An objective lens must stay put in its brass carrier while the carrier slides back and forth for focusing. Design the piece that retains it.

Datum is the lens's flat front rim, which runs from 22 to 25 mm across. The lens sits in a 25.1 mm bore. Inside 22 the glass bulges forward by 2.5 mm and must stay fully open to light. The carrier is bored and tapped M27 × 0.75 ahead of the lens, and ends 4.8 mm in front of the datum; nothing may stick out beyond it. The lens has to come out again for replacement.

It lives in a closed housing near 50 °C, and bright reflections would disturb the measurement, which is made in the near infrared, at 0.70 to 0.97 µm. Loads are only the lens's 11 g and handling shocks. 1,000 a year.

A threaded ring holds the rim evenly and can be taken out again. It is turned from 6061 and anodised black, which reflects little visible light. In the measured band the usual dyed black still reflects strongly, so the bore and the front face also get a matt carbon-black paint; the thread and the rear face stay free of it. The paint goes on after anodising, about 0.03 mm thick, and is cured before the ring is fitted.

The ring bears on the 1.5 mm wide flat rim. A 22 mm bore would have nothing to spare round the clear face. The lens can sit 0.05 mm off centre and the ring, in an ordinary thread fit, about 0.15 mm, so one side of the bore's edge could land 0.2 mm inside the edge of the curved glass. The bore is therefore 22.5 mm, which gives 0.25 mm all round, or 0.22 mm once painted, and leaves 1.25 mm of rim to bear on. The ring is 4.5 mm long, six pitches of the M27 × 0.75 thread. It stays 0.3 mm inside the carrier and stands well past the 2.5 mm bulge, which it guards.

Two spanner notches, 2 wide and 1 deep, cross the front face, so a pin or blade spanner turns it without nearing the glass. Chamfers of 0.5 start the thread. A drop of weak locking compound keeps it from creeping loose.

CAD program (OpenSCAD, mm):

```openscad
// Lens ring. After anodising, its bore and front face are painted matt carbon black.

$fn = 96;

EDGE = 0.5;  // broken edge
RING_L = 4.5;
NOTCH = 2;
NOTCH_H = 1;
LENS_M = 27;
LENS_CLEAR = 22;
LENS_GAP = 0.25;  // keeps the bore's edge off the curved glass

thread = LENS_M;
bore = LENS_CLEAR + 2 * LENS_GAP;

// Half section of the ring, with the outer edges broken.
module section() {
    polygon([
        [bore / 2, 0],
        [thread / 2 - EDGE, 0],
        [thread / 2, EDGE],
        [thread / 2, RING_L - EDGE],
        [thread / 2 - EDGE, RING_L],
        [bore / 2, RING_L]
    ]);
}

difference() {
    rotate_extrude() section();
    translate([0, 0, RING_L])  // spanner notches
        cube([2 * thread, NOTCH, 2 * NOTCH_H], center = true);
}
```
